- A thumb turns this to set a lamp's brightness, through 270 degrees.
- It sits on a potentiometer's D-shaped shaft: 4 mm across, 3 mm over the flat. Datum: the shaft's shoulder, on its axis.
- The shaft's end stands 3 mm above the shoulder, and the housing's roof is 3.4 mm above it.
- The housing's outer side face passes 12 mm from the axis. The wheel must reach far enough through it to be felt and turned, without catching on things.
- The housing is cleared to 31 mm across round the axis.
- No screw or glue: the roof closes over it after assembly.
- The torque is only the potentiometer's own. Indoor use, 50,000 a year.

With the housing's face 12 mm from the axis, a 30 mm wheel stands out by 3 mm: enough for a thumb, and still clear by 0.5 mm all round inside. Forty-eight shallow flutes give grip.

The bore follows the D shaft with 0.06 mm of play, so the flat drives the wheel and it drops on by hand. At 3 mm thick, it is trapped between the shoulder and the roof with 0.4 mm to spare, and needs no fastening.

I mould it in ABS V0, as it runs inside an electrical housing. A solid disc would sink and cool slowly, so the upper side is hollowed to a 1.8 mm web between hub and rim. Hub and rim keep the full 3 mm, for hold on the shaft and for the thumb. The mould opens straight, without slides.

CAD program (CadQuery, mm):

```python
"""Dimmer wheel."""

import cadquery as cq

WHEEL_D = 30
WHEEL_T = 3
WHEEL_FLUTES = 48
POT_SHAFT = 4
POT_FLAT = 3


def turned(*profile):
    """A solid of revolution about z, from (radius, z) corners."""
    return cq.Workplane("XZ").polyline(profile).close().revolve(360, (0, 0, 0), (0, 1, 0))


def shaft_section(fit=0):
    return (
        cq.Sketch()
        .circle(POT_SHAFT / 2 + fit)
        .push([(POT_FLAT + fit, 0)])
        .rect(POT_SHAFT, POT_SHAFT, mode="s")
        .reset()
    )


flutes = (
    cq.Workplane("XY")
    .polarArray(WHEEL_D / 2 + 0.3, 180 / WHEEL_FLUTES, 360, WHEEL_FLUTES)
    .circle(0.65)
    .extrude(WHEEL_T)
)
bore = cq.Workplane("XY").placeSketch(shaft_section(0.06)).extrude(WHEEL_T)

wheel = (
    cq.Workplane("XY")
    .circle(WHEEL_D / 2)
    .extrude(WHEEL_T)
    .cut(flutes)
    .cut(bore)  # keyed by the flat, and shut in between the shaft's shoulder and the roof
    .cut(turned((3.5, WHEEL_T), (3.7, 1.8), (WHEEL_D / 2 - 1.9, 1.8), (WHEEL_D / 2 - 1.7, WHEEL_T)))
)

result = wheel
```
